Two of these carry a light toy car, with a wheel pressed on each end by a child.

- Datum: the car's centre plane. The axle turns in plastic rails from 35 to 40 mm on either side, in holes of 2.25 mm.
- Each wheel has a blind bore that ends 50 mm from the datum: a 2.1 mm guide, then a gripping land of 1.94 ±0.032 mm, 2.3 mm long.
- One of the two axles also takes a plastic gear with the same bore diameters and a land 1.2 mm long.
- Pressing on a wheel or the gear takes up to about 97 N along the axle.
- In use each wheel carries up to about 0.25 N, 47 mm from the datum.
- It is handled by children and may get damp.
- 400,000 a year.

A diameter of 2 mm suits all three fits: 0.25 mm of play in the rails, 0.1 in the guides and 0.06 tight on the lands. The length is 100 mm, so that both ends bottom in the wheels.

Running loads are tiny. Pressing on the wheels decides the material. A 2 mm steel rod 100 mm long buckles at π² x 205,000 x 0.785 / 100² = 159 N, above the 97 needed. The same rod in acetal would give way at about 2 N without support.

So it is drawn C45 wire, held to ±0.015 mm before plating, since that band goes straight into the grip. The header cuts it off and forms a 0.3 mm chamfer on each end, which helps the tip into holes and lands. There are no grooves, flats or knurls, because the plastic does the gripping. Nickel plating keeps off rust.

The part in CadQuery (millimetres):

```python
"""Axle."""

import cadquery as cq

AXLE_D = 2
AXLE_L = 100
AXLE_CHAMFER = 0.3

result = (
    cq.Workplane("XY")
    .circle(AXLE_D / 2)
    .extrude(AXLE_L / 2, both=True)
    .faces("<Z or >Z")
    .edges()
    .chamfer(AXLE_CHAMFER)
)
```
